Two 6204 ball bearings carry a belt countershaft in our robot's wrist drive. They stand apart to resist the belt's tilting pull. Design the piece that keeps their outer rings apart.

Both bearings (20 x 47 x 14) sit in one 47 mm housing bore, between a lip at the bottom and a circlip at the top. A spacer between the inner rings already exists: 26 mm outside, 9 mm long, turning with the shaft. The outer rings' flat end faces begin at 38.4 mm diameter; inside that lie the seals, which must not be touched.

Your part stands still and carries only light end thrust. It is dropped in by hand between the bearings. Clean, dry space; 400 a year.

The length has to be the inner spacer's 9 mm. If it is longer, it forces the outer rings apart and the bearings run under a load nobody planned; if it is shorter, it can lie loose between them, though the shaft's end play doesn't grow, since the lip and the circlip set that. Turned to ±0.1 mm each, the two spacers could differ by 0.2 mm. So both are turned 0.2 mm too long, ground to 9 mm side by side on one magnetic chuck, and fitted as a pair. The drawing asks for pairs matched to within 0.02 mm, which this grinding holds. I ask the inner spacer's designer to leave the same 0.2 mm on that part.

Outside, it is 46.8 mm, which leaves 0.1 mm all round in the 47 bore. It drops in by hand and still lies centred on the rings. Inside, it is 41 mm. Of the end face, 2.9 mm wide, about 2 mm then bears on the outer rings' flat faces, which end at about 45 mm, where the rings' corners are rounded. It stays 1.3 mm clear of the seals, and the turning inner spacer has 7.5 mm of air round it.

I turn it from C45 bar, which a magnetic chuck holds, and the grinding leaves its two ends flat and parallel. The load would allow a softer metal, but a steel ring expands with the steel bearings and the steel inner spacer, so the two lengths stay equal as the drive warms up.

The model, in OpenSCAD:

```openscad
// Outer spacer.

$fn = 96;

COUNTER_SPACER = 9;  // ground side by side with the inner spacer, to match it within 0.02
OUTER_SPACER = [46.8, 41];
eps = 0.01;

module ring(outside, bore, height) {
    difference() {
        cylinder(d = outside, h = height);
        translate([0, 0, -eps])
            cylinder(d = bore, h = height + 2 * eps);
    }
}

ring(OUTER_SPACER[0], OUTER_SPACER[1], COUNTER_SPACER);
```
